The last gear of a toy car's drive turns the rear axle, and it also keeps that axle from sliding sideways.

Measured along the axle from the housing's left thrust wall (right wall at 3.1 mm):

- Axle: 2 mm steel wire. Its surface under the gear may be plain or knurled. The gear must never slip or creep along it.
- Total end play between the walls: 0.4 mm.
- Mating pinion: module 0.4, 9 teeth, 20°, shift +0.3, centre distance 6.2 mm, teeth from -0.4 to 2.9 mm. A larger wheel on the same shaft ends at -0.4. Both float 0.2 mm either way.
- Required step: 22 to 9.
- Housing radius 5 mm.
- Torque: 0.66 mN m running, 25 mN m when a child presses the car down and pushes.
- 205 rpm, dry.

Make 100,000 a year.

Two things must not move here: the gear on the axle, and the axle in the housing. I mould the gear in acetal directly round a knurl on the wire. The mould then sets its place exactly, with no press fit to creep. The 25 mN m acts at a radius of 1 mm as 25 N, spread over a hub 2.7 mm long: 25 / (π × 2 × 2.7) = 1.5 MPa.

The hub, 4.2 mm across, stands between the two walls, 3.1 - 2.7 = 0.4 mm of play. It takes the side thrust, so the teeth never touch a wall.

The toothed rim is 1.8 mm wide, from 0.4 to 2.2 mm, and stays wholly on the pinion however both float. It has 22 teeth, shifted -0.3 to suit the pinion, and is 9.4 mm across. One tooth taking everything at its tip sees about 54 MPa at the root, close to the limit but under acetal's 65 or so. The gate is sunk in a dimple in the web.

The part in build123d (millimetres):

```python
"""Output gear. It is moulded on the rear axle's middle knurl, so the mould sets its place. Its hub, between two walls of the gearbox, sets the axle's end play.

z = 0 is the toothed rim's left face, 0.4 mm from the left thrust wall when the gear stands midway in its play, and z runs to the right.
The sizes named _Y are measured from the car's middle, which lies 1.7 mm to the left of that wall."""

import math
from build123d import *

AXLE_D = 2
PRESSURE_ANGLE, SHIFT, ADDENDA = 20, 0.3, (1.25, 0.75)  # of pinion and wheel, in modules
MESHES = [(0.3, 9, 30), (0.4, 9, 22), (0.4, 9, 22), (0.4, 9, 22)]  # module, pinion, wheel
OUTPUT_Y = 2.1
GEAR_END_Y = 4.6
OUTPUT_W, OUTPUT_HUB_D, OUTPUT_HUB_Y = 1.8, 4.2, 1.9
OUTPUT_GATE_R = 2.9
DIMPLE_D, DIMPLE_DEPTH, DIMPLE_DRAFT = 1, 0.5, 15
UP = (Align.CENTER, Align.CENTER, Align.MIN)


def slope(degrees):
    return math.tan(math.radians(degrees))


def teeth(mesh, pinion):
    """The outline of a mesh's involute pinion, with a tooth on the x axis, or of its wheel, with a gap there."""
    module, count = MESHES[mesh][0], MESHES[mesh][1 if pinion else 2]
    shift, addendum = (SHIFT, ADDENDA[0]) if pinion else (-SHIFT, ADDENDA[1])
    alpha, pitch = math.radians(PRESSURE_ANGLE), module * count / 2
    base, root, tip = pitch * math.cos(alpha), pitch - module * (1.3 - shift), pitch + module * addendum
    involute = lambda r: math.tan(a := math.acos(min(base / r, 1))) - a
    half = lambda r: (math.pi / 2 + 2 * shift * math.tan(alpha) - 0.06) / count + involute(pitch) - involute(r)
    start = max(base, root)
    radii = [start + (tip - start) * f for f in (0, 0.4, 1)]
    at = lambda r, angle: (r * math.cos(angle), r * math.sin(angle))
    with BuildSketch() as outline:
        with BuildLine():
            for k in range(count):
                mid, step = (k + 0.5 * (not pinion)) * 2 * math.pi / count, 2 * math.pi / count
                for side in (-1, 1):
                    ThreePointArc([at(r, mid + side * half(r)) for r in radii])
                    if start > root:
                        Line(at(root, mid + side * half(start)), at(start, mid + side * half(start)))
                Line(at(tip, mid - half(tip)), at(tip, mid + half(tip)))
                Line(at(root, mid + half(start)), at(root, mid + step - half(start)))
        make_face()
    return outline.sketch


def gate_dimple(r, z=0):
    """It sinks a gate's vestige into the face at z, so that this doesn't rub on the gearbox's wall"""
    return Solid.make_cone(DIMPLE_D / 2 + DIMPLE_DEPTH * slope(DIMPLE_DRAFT), DIMPLE_D / 2, DIMPLE_DEPTH, Plane((r, 0, z)))


with BuildPart() as gear:
    extrude(teeth(3, pinion=False), amount=OUTPUT_W, dir=(0, 0, 1))
    with Locations((0, 0, OUTPUT_HUB_Y - OUTPUT_Y)):
        Cylinder(OUTPUT_HUB_D / 2, GEAR_END_Y - OUTPUT_HUB_Y, align=UP)
    Hole(AXLE_D / 2)
    add(gate_dimple(OUTPUT_GATE_R), mode=Mode.SUBTRACT)

result = gear.part
```
